- What it does: the part of a hand crank that the palm holds. It should spin freely while the crank goes round.
- It runs on a shoulder screw 10 mm in diameter. The shoulder is 80 mm long from the crank's seat face (the datum) to the underside of the screw's head, which is 16 mm across.
- The crank's eye behind the seat is 24 mm across.
- Up to 200 N from the hand, at any point along it.
- Oily hands and gloves, coolant, occasional knocks.
- 1,500 are needed each year.

A sleeve on the screw is enough. The bore is 10.2 mm on the 10 mm shoulder, and the length is 79.5 mm in an 80 mm gap, so it turns with 0.2 mm of play across and 0.5 mm along. The pressure is only 200 / (10 x 79.5) = 0.25 MPa, so steel can run on steel without a bush.

I turn it from free-cutting steel 11SMnPb30, which suits a part that is all turning and drilling, and chrome it against sweat and coolant.

The outside starts at 14 mm by the crank, swells to 19 mm at 26 mm along, and eases to 18 mm. The outer end comes down to 16 mm to meet the screw's head without a step. The thinnest wall is 1.4 mm, at the chamfered rim by the crank.

The model, in FreeCAD:

```python
"""Crank handle."""

import FreeCAD as App
import Part
from FreeCAD import Vector

HANDLE_L = 80


def turned(outside, inside):
    """Revolves about z. Both lists are (diameter, z) from the bottom up."""
    points = [Vector(d / 2, 0, z) for d, z in [*outside, *inside[::-1]]]
    profile = Part.Face(Part.makePolygon([*points, points[0]]))
    return profile.revolve(Vector(0, 0, 0), Vector(0, 0, 1), 360)


HANDLE_OUTSIDE = [(13, 0), (14, 0.5), (19, 26), (18, HANDLE_L - 1.5), (16, HANDLE_L - 0.5)]
HANDLE_INSIDE = [(10.2, 0), (10.2, HANDLE_L - 0.5)]

result = turned(HANDLE_OUTSIDE, HANDLE_INSIDE)
Part.show(result)
```
